In a 96-channel benchtop pipettor this part locates a microplate or tip rack, base 127.76 x 85.48 mm, that the user sets in from above and lifts out by hand. It slides on a flat base, 120 x 92 mm and centred under it, along the plate's short axis, to stops 2.25 mm either side of centre; from the plate's centre, two shoulder screws come up through the base at 22 mm each way on the short axis, with 4 mm of M3 thread, and a sprung 3 mm ball stands 0.4 mm proud at 25 mm on the long axis and must click at both ends and in the middle. Loading tips presses down with up to 850 N, spilt liquid and 70% ethanol reach it, the next holder's centre is 156 mm away along the long axis, and 600 are needed a year.

The part has to place a plate within a few tenths and still let it drop in, so the nest is 128.4 x 86.2 mm: 0.64 and 0.72 mm of play, with a 1 mm chamfer as lead-in.

I mill it from 6061-T6 and hard anodise it against sliding wear and wiping. A cutter leaves round inside corners that would foul the plate, so an 8 mm hole relieves each one. The body is 144 x 104 x 10 mm, which leaves 12 mm to the next holder.

The floor is 5 mm thick. It takes the full 4 mm of M3 thread without the screws standing up under the plate, and it lies flat on the base, so the load under the plate's long sides passes straight through. The plate's ends stand 3.9 mm past the base, but even with half of the 850 N on each, the floor sees only 425 x 3.9 / (86 x 5² / 6) = 4.6 MPa in bending, against a yield strength of about 275 MPa. Three conical pits, 2 mm wide and 2.25 mm apart, catch the ball from below.

Both long walls are cut down to the floor over 40 mm, so that fingers can grip the plate.

The model, in FreeCAD:

```python
"""Plate holder. SBS nest that slides on its base"""

import FreeCAD as App
import Part
from FreeCAD import Vector

NEST_X = 86.2
NEST_Y = 128.4
NEST_FLOOR = 5
HOLDER_H = 10
INDEX = 2.25
HOLDER_GUIDES = [(-22, 0), (22, 0)]
DETENT = (0, 25)
DETENT_D = 2


def block(x0, x1, y0, y1, z0, z1):
    return Part.makeBox(x1 - x0, y1 - y0, z1 - z0, Vector(x0, y0, z0))


def holes(points, z, d, depth):
    """Round cutters that go down from z at the points."""
    return [Part.makeCylinder(d / 2, depth, Vector(x, y, z - depth)) for x, y in points]


p = block(-52, 52, -72, 72, 0, HOLDER_H)
p = p.makeFillet(6, [e for e in p.Edges if e.BoundBox.ZLength > HOLDER_H / 2])

p = p.cut(block(-NEST_X / 2, NEST_X / 2, -NEST_Y / 2, NEST_Y / 2, NEST_FLOOR, HOLDER_H))
rim = [
    e for e in p.Edges
    if abs(e.CenterOfMass.z - HOLDER_H) < 0.01
    and abs(e.CenterOfMass.x) < NEST_X / 2 + 0.01
    and abs(e.CenterOfMass.y) < NEST_Y / 2 + 0.01
]
p = p.makeChamfer(1, rim)

corners = [(s * NEST_X / 2, t * NEST_Y / 2) for s in (-1, 1) for t in (-1, 1)]
for hole in holes(corners, HOLDER_H, 8, HOLDER_H - NEST_FLOOR):
    p = p.cut(hole)
p = p.cut(block(-53, 53, -20, 20, NEST_FLOOR, HOLDER_H)).removeSplitter()
for hole in holes(HOLDER_GUIDES, NEST_FLOOR, 3, NEST_FLOOR):
    p = p.cut(hole)
for x in (-INDEX, 0, INDEX):
    p = p.cut(Part.makeCone(DETENT_D / 2, 0, DETENT_D / 2, Vector(DETENT[0] + x, DETENT[1], 0)))

result = p.removeSplitter()
Part.show(result)
```
